One pinion on a gearbox shaft moves two racks apart and together. Datum: shaft axis at the floor of the racks' pocket, Z up.
- Racks: module 0.5, 20 degrees, datum lines 3.2 mm either side of the axis, nearly filling a 4.4 mm deep pocket. Each moves 3 mm for 57.3 degrees of turn.
- Shaft: 2.97 mm, D-flat about 1 mm from the axis, ending at Z 4.4. The flat begins at Z 0.4.
- Above the pocket: a relief 8 mm wide, up to Z 4.9, then a 5 H7 bearing bore from Z 4.9 to Z 6.8. It must take the side load, because the gearbox bearings cannot.
- The pinion stays on the shaft when the gear motor is drawn out through an 8 mm hole.
- Torque 0.30 N m, peak 0.5. If one rack alone is loaded, up to 177 N sideways at the teeth.
- Greased for life, 600 a year.

Three millimetres in 57.3 degrees means a 3 mm pitch radius, so 12 teeth at module 0.5. Unshifted, so few teeth would be undercut. The racks' datum lines at 3.2 mm allow a shift of 0.4, which cures that and gives a 7.4 mm tip that passes the 8 mm hole.

The teeth are 4.5 mm high and start 0.1 mm above the pocket's floor. On top stands a 4.97 mm journal, 2 mm long, for the bearing bore. It is smaller than the 5.15 mm root circle, so the hob runs out over it.

The blank is turned from 16MnCr5, its D-bore broached, and the teeth hobbed on that bore to keep them true to the shaft. The bore opens to 3.1 mm through the journal to clear the broach. Case hardening follows, then the lower face and journal are ground. The flat carries the torque and adhesive holds the pinion on.

The model, in CadQuery:

```python
"""Pinion. Origin on the shaft's axis in the lower face, 0.1 mm above the pocket's floor; Z up."""

import math
import cadquery as cq

LEAD_IN = 0.3
SHAFT_D = 3
SHAFT_FLAT = 1
SHAFT_PLAY = 0.03
MODULE, TEETH, SHIFT, PRESSURE_ANGLE, BACKLASH = 0.5, 12, 0.4, 20, 0.02
PITCH_R, TOOTH_PITCH = MODULE * TEETH / 2, math.pi * MODULE
DATUM_Y = PITCH_R + SHIFT * MODULE  # from the pinion's axis to a rack's datum line
ADDENDUM, DEDENDUM = MODULE, 1.25 * MODULE
PINION_H = 4.5
PINION_EDGE = 0.15
JOURNAL_SEAT_D = 5  # the bearing bore above the pocket, ground; it carries the pinion when one rack alone is loaded
JOURNAL_D, JOURNAL_H = JOURNAL_SEAT_D - SHAFT_PLAY, 2  # on top of the pinion, inside its root circle so that the hob passes
JOURNAL_BORE = 3.1  # clears the broach


def flank_point(radius, side):
    """A point on the involute flank of the pinion's tooth that lies along +X."""
    pressure = math.radians(PRESSURE_ANGLE)
    here = math.acos(min(1, PITCH_R * math.cos(pressure) / radius))
    thickness = TOOTH_PITCH / 2 + 2 * SHIFT * MODULE * math.tan(pressure) - BACKLASH
    angle = thickness / (2 * PITCH_R) + (math.tan(pressure) - pressure) - (math.tan(here) - here)
    return radius * math.cos(angle), side * radius * math.sin(angle)


def d_outline(play):
    """Section of the gearbox shaft with its flat."""
    radius, flat = (SHAFT_D - play) / 2, SHAFT_FLAT - play / 2
    half = math.sqrt(radius**2 - flat**2)
    return cq.Workplane("XY").moveTo(flat, half).threePointArc((-radius, 0), (flat, -half)).close()


root, tip, base = DATUM_Y - DEDENDUM, DATUM_Y + ADDENDUM, PITCH_R * math.cos(math.radians(PRESSURE_ANGLE))
radii = [base + (tip + BACKLASH - base) * (k / 6) ** 1.5 for k in range(7)]
lower, upper = [[flank_point(r, side) for r in radii] for side in (-1, 1)]

tooth = (
    cq.Workplane("XY")
    .lineTo(*lower[0])
    .spline(lower[1:], includeCurrent=True)
    .lineTo(*upper[-1])
    .spline(upper[-2::-1], includeCurrent=True)
    .close()
    .extrude(PINION_H)
)
gear = cq.Workplane("XY").circle(root).extrude(PINION_H)
for k in range(TEETH):
    gear = gear.union(tooth.rotate((0, 0, 0), (0, 0, 1), k * 360 / TEETH))

blank = cq.Workplane("XY").circle(tip).extrude(PINION_H).faces("<Z or >Z").edges().chamfer(PINION_EDGE)
journal = (
    cq.Workplane("XY", origin=(0, 0, PINION_H))
    .circle(JOURNAL_D / 2)
    .extrude(JOURNAL_H)
    .faces(">Z")
    .edges()
    .chamfer(LEAD_IN)
)
journal_bore = cq.Workplane("XY", origin=(0, 0, PINION_H)).circle(JOURNAL_BORE / 2).extrude(JOURNAL_H)
lead_in = cq.Workplane(obj=cq.Solid.makeCone(SHAFT_D / 2 + LEAD_IN, 0, SHAFT_D / 2 + LEAD_IN))

result = (
    blank.intersect(gear)
    .union(journal)
    .cut(journal_bore)
    .cut(d_outline(0).extrude(PINION_H))
    .cut(lead_in)
)
```
